- Four rollers carry a 39 kg circuit breaker body on two upright steel rails. It rolls 46 mm in and out of its contacts. They also keep the rails in line under the body when both are drawn out.
- Across, measured outward from the rail's inner face: the rail is 5 mm thick. The axle's collar ends at -3.7. The axle is 9.94 mm thick and ends at 6.7. Its circlip, 1 mm thick, sits at 4.15 and needs 17 mm of clear diameter. The cradle's wall stands at 7.6.
- The rail's top edge is 10 mm below the axle's axis. A fixed guide, from 1.6 to 4.6 across, hangs 10.5 mm above the axis.
- Beside the rail, 9 mm below its top edge are free.
- Load: 190 N, if two rollers carry everything (39 x 9.81 / 2).
- Indoors, greased. 100,000 a year.

The roller has to carry little, but it must guide the rail from both sides and hide its circlip in a narrow gap.

The tread is 20 mm in diameter, as rail and axle ask, and 5.6 wide, which leaves the 5 mm rail 0.3 a side. A flange of 26 on each side reaches 3 mm down past the rail's edge, so a drawn-out rail can't slip sideways from under the body.

The outer face stays 0.6 mm off the cradle's wall. A clip on that face would hit the wall, so it lies in a recess 17 wide and 3 deep. That leaves 7.5 mm of bore on the axle: 190 N / (10 x 7.5) = 2.5 MPa, low enough for greased steel on steel without a bush.

I turn it from C45 bar. Tread, bore and recess are cut in one chucking, so the tread runs true to the bore. Zinc plating protects it.

The model, in build123d:

```python
"""Roller."""

from functools import cache
from math import radians, tan
from build123d import *

O = (0, 0)
RAIL_T = 5
ROLLER_D, ROLLER_HUB, ROLLER_FLANGES, AXLE_D = 20, 4, (3.5, 2), 10
CIRCLIP_ROOM = 17
CUT = Mode.SUBTRACT
AXES = {"x": (1, 0, 0), "y": (0, 1, 0), "z": (0, 0, 1)}


def point(axis, at, along):
    return {"x": (along, *at), "y": (at[0], along, at[1]), "z": (*at, along)}[axis]


def toward(axis, at, start, end):
    """A plane at start whose normal looks toward end."""
    return Plane(point(axis, at, start), x_dir=AXES["y" if axis == "x" else "x"], z_dir=Vector(AXES[axis]) * (end - start))


def rounds(axis, places, d, start, end, mode=Mode.ADD, draft=0):
    """Bosses or holes of diameter d at start; draft narrows them toward end."""
    length, foot = abs(end - start), (Align.CENTER, Align.CENTER, Align.MIN)
    with Locations([toward(axis, at, start, end).location for at in places]):
        if draft:
            Cone(d / 2, d / 2 - length * tan(radians(draft)), length, align=foot, mode=mode)
        else:
            Cylinder(d / 2, length, align=foot, mode=mode)


def holes(axis, places, d, start, end, draft=0):
    rounds(axis, places, d, start, end, CUT, draft)


def outline(*corners):
    """A polygon of corners (u, v), or (u, v, radius) where they are rounded."""
    if sum(p[0] * q[1] - q[0] * p[1] for p, q in zip(corners, corners[1:] + corners[:1])) < 0:
        corners = corners[::-1]
    with BuildSketch(mode=Mode.PRIVATE) as sketch:
        Polygon(*[c[:2] for c in corners], align=None)
        for corner in corners:
            if corner[2:]:
                fillet(sketch.vertices().sort_by_distance((*corner[:2], 0))[0], corner[2])
    return sketch.sketch


def stepped(start, *steps, bore=0, edge=0.4):
    """A turned shape along z: steps (diameter, z of its end), with both ends chamfered."""
    corners, z = [], start
    for d, end in steps:
        corners += [(d / 2, z), (d / 2, end)]
        z = end
    (a, _), (b, _) = corners[0], corners[-1]
    if edge:
        corners = [(a - edge, start), (a, start + edge), *corners[1:-1], (b, z - edge), (b - edge, z)]
    revolve(Plane.XZ * outline((bore / 2, start), *corners, (bore / 2, z)), Axis.Z)


@cache
def make_roller():  # a flange on each side keeps the drawn-out rail under it
    inner, outer = ROLLER_FLANGES
    with BuildPart() as roller:
        stepped(-inner, (ROLLER_D + 6, -0.3), (ROLLER_D, RAIL_T + 0.3), (ROLLER_D + 6, RAIL_T + outer), bore=AXLE_D)
        holes("z", [O], CIRCLIP_ROOM, ROLLER_HUB, RAIL_T + outer)
    return roller.part


result = make_roller()
```
